Please draw the free roller for the feet of a small cat robot. It steadies the body while two rubber-tyred wheels do the driving.

The datum is the roller's own axis, a 2 mm steel pin that lies level, 9.1 mm above the floor when the robot stands upright on its tyres. The fork's cheeks are at least 7.7 mm apart, and the fork's arch clears a radius of 8.2 mm. The roller should hang 1 to 1.5 mm above the floor in that position, so that the tyres keep the weight. It can't swivel: when the robot spins on the spot, the roller is dragged sideways and should slide without catching. Dry floors, cat hair, no lubrication after assembly. A hand leaning on the robot can put 50 N on one roller. Each robot has four, so 120,000 a year.

Sliding matters as much as rolling here, both on the pin and sideways on the floor. Acetal does both without grease, and it moulds well in small shapes.

A diameter of 15.6 mm puts the tread 9.1 − 7.8 = 1.3 mm above the floor, inside the range asked for, and leaves about 0.4 mm under the fork's arch. The tread is crowned: it falls 0.65 mm from the middle to each edge and has rounded shoulders, so no sharp edge digs in when it is dragged.

The width of 7.3 mm leaves 0.2 mm at each cheek. The hub is as wide as the rim, which gives the pin a long bearing: 50 N over 2 × 6.7 mm is 3.7 MPa. The bore is 2.2 mm for free running. Between rim and hub the web is only 1.8 mm, so the part cools more evenly than a solid one. It is parted at the crown and gated on the web, away from the tread and the sides that rub on the fork.

The model, in OpenSCAD:

```openscad
// Roller, drawn lying on its side: the pin's axis, level in the robot, is z here, and the origin is at the middle of the width.

$fn = 96;

PLAY = 0.1;
ROLLER_D = 15.6;
ROLLER_W = 7.3;
ROLLER_PIN_D = 2;
ROLLER_WEB = 1.8;

r = ROLLER_D / 2;
half = ROLLER_W / 2;
bore = ROLLER_PIN_D / 2 + PLAY;

crown = 0.65;   // drop of the tread from its middle to its edges
fillet_r = 1.2;

function arc_point(centre, radius, angle) = centre + radius * [cos(angle), sin(angle)];

module section() {
    // The tread's arc, and the fillet that touches it and the side
    crown_r = (half * half + crown * crown) / (2 * crown);
    crown_c = [r - crown_r, 0];
    fillet_a = asin((half - fillet_r) / (crown_r - fillet_r));
    fillet_c = arc_point(crown_c, crown_r - fillet_r, fillet_a);

    tread = [for (i = [-16:16]) arc_point(crown_c, crown_r, fillet_a * i / 16)];
    side = concat(
        [for (i = [1:24]) arc_point(fillet_c, fillet_r, fillet_a + (90 - fillet_a) * i / 24)],
        [
            [r - 2.6, half],
            [r - 2.7, ROLLER_WEB / 2],
            [2.3, ROLLER_WEB / 2],
            [2.1, half],
            [bore + 0.3, half],
            [bore, half - 0.3]
        ]
    );

    polygon(concat(
        tread,
        side,
        [for (i = [len(side) - 1:-1:0]) [side[i][0], -side[i][1]]]
    ));
}

rotate_extrude() section();
```
